A 300 mm wafer lies on four small rests in our robot hand; this is the rear right one. x runs from the wrist axis, y left, z from the base plate's seat.

- The gripped wafer is centred at x 270, y 0. Its edge must rest at z 3.75 over the point x 126.5, y -43.9. Touch only the outer 1 mm.
- Wafers land up to 4 mm further back and are pushed forward into place.
- Bare M2 threads in the anodised seat at x 100 and 111, y -44. The seat ends at x 119.5 there.
- A ceramic blade lies inward of y -40, a sensor outward of y -48.
- A yoke passes overhead at z 6.5.

Load: a quarter of the 128 g wafer, lifted at 1 g: 0.63 N. Wafers reach 80 °C; their charge must drain into the base plate. Air is ISO class 3. Build 300 a year.

The wafer may touch on its edge alone, so the rest is a ramp. It rises 3° outward, square to the wafer's edge, and passes z 3.75 at the contact point. Further in, it falls away from the wafer's back. It rises to 4.1 mm at about x 119.6, so a wafer that lands 4 mm back still lies on the slope and slides down it into place.

The material is static-dissipative PEEK, milled from plate: it is kind to silicon, stands 80 °C and leads charge to the two M2 screws, which carry it into the base plate.

The piece is 33.5 mm long and 6 mm wide, with 1 mm to the blade on one side and to the sensor on the other. Its last 10 mm overhang the seat, which 0.63 N allows easily.

The rear 19 mm, under the screws, are only 3.6 mm high. With 2 mm screw heads on top, the yoke passes 0.9 mm above.

The model, in OpenSCAD:

```openscad
// Right support. Its origin is the middle of its rear end, on the seat: x 96, y -44 from the wrist axis.

$fn = 96;

CLEAR_2 = 2.2;  // clearance hole of an M2 screw
WAFER_R = 150;
WAFER_X = 270;  // its centre when gripped
SEAT = 9;  // level of the base plate's seat over the wrist flange's face, from which BLADE_TOP and WAFER_Z count too
BLADE_T = 2.5;
BLADE_TOP = SEAT + BLADE_T;
RAMP_SLOPE = 3;  // degrees
WAFER_Z = BLADE_TOP + 1.25;  // sag takes 0.33 of this at rest and 0.66 on a lift of 1 g, the films on the blade 0.1; the rest is for bow and warp
SUPPORT_ANGLE = 163;
FINGER_R = 1;
SUPPORT_X = 96;
SUPPORT_L = 33.5;
SUPPORT_W = 6;
SUPPORT_H = 4.1;
SUPPORT_HOLES = [4, 15];
SUPPORT_FOOT_L = 19;
SUPPORT_FOOT_H = 3.6;  // lower, so that the yoke passes over its screws
SUPPORT_Y = 44;
SUPPORT_AT = [SUPPORT_X, SUPPORT_Y, SEAT];
eps = 0.01;

// The ramp of a piece that stands at origin: it passes under the gripped wafer's edge at that angle, and its x runs up the slope.
module ramp_plane(angle, origin) {
    translate([WAFER_X, 0, WAFER_Z] - origin)
        rotate([0, 0, angle])
            translate([WAFER_R, 0, 0])
                rotate([0, -RAMP_SLOPE, 0])
                    children();
}

module support_outline() {
    offset(r = FINGER_R)
        offset(delta = -FINGER_R)
            translate([0, -SUPPORT_W / 2])
                square([SUPPORT_L, SUPPORT_W]);
}

// It stands beside the blade's root; its screws lead the wafer's static charge into the base plate.
module left_support() {
    difference() {
        linear_extrude(SUPPORT_H)
            support_outline();

        // everything above the ramp
        ramp_plane(SUPPORT_ANGLE, SUPPORT_AT)
            translate([-SUPPORT_L, -SUPPORT_L, 0])
                cube([2 * SUPPORT_L, 2 * SUPPORT_L, SUPPORT_H]);

        // the lower foot
        translate([-eps, -SUPPORT_W / 2 - eps, SUPPORT_FOOT_H])
            cube([SUPPORT_FOOT_L + eps, SUPPORT_W + 2 * eps, SUPPORT_H]);

        for (x = SUPPORT_HOLES)
            translate([x, 0, -eps])
                cylinder(d = CLEAR_2, h = SUPPORT_H + 2 * eps);
    }
}

mirror([0, 1, 0])
    left_support();
```
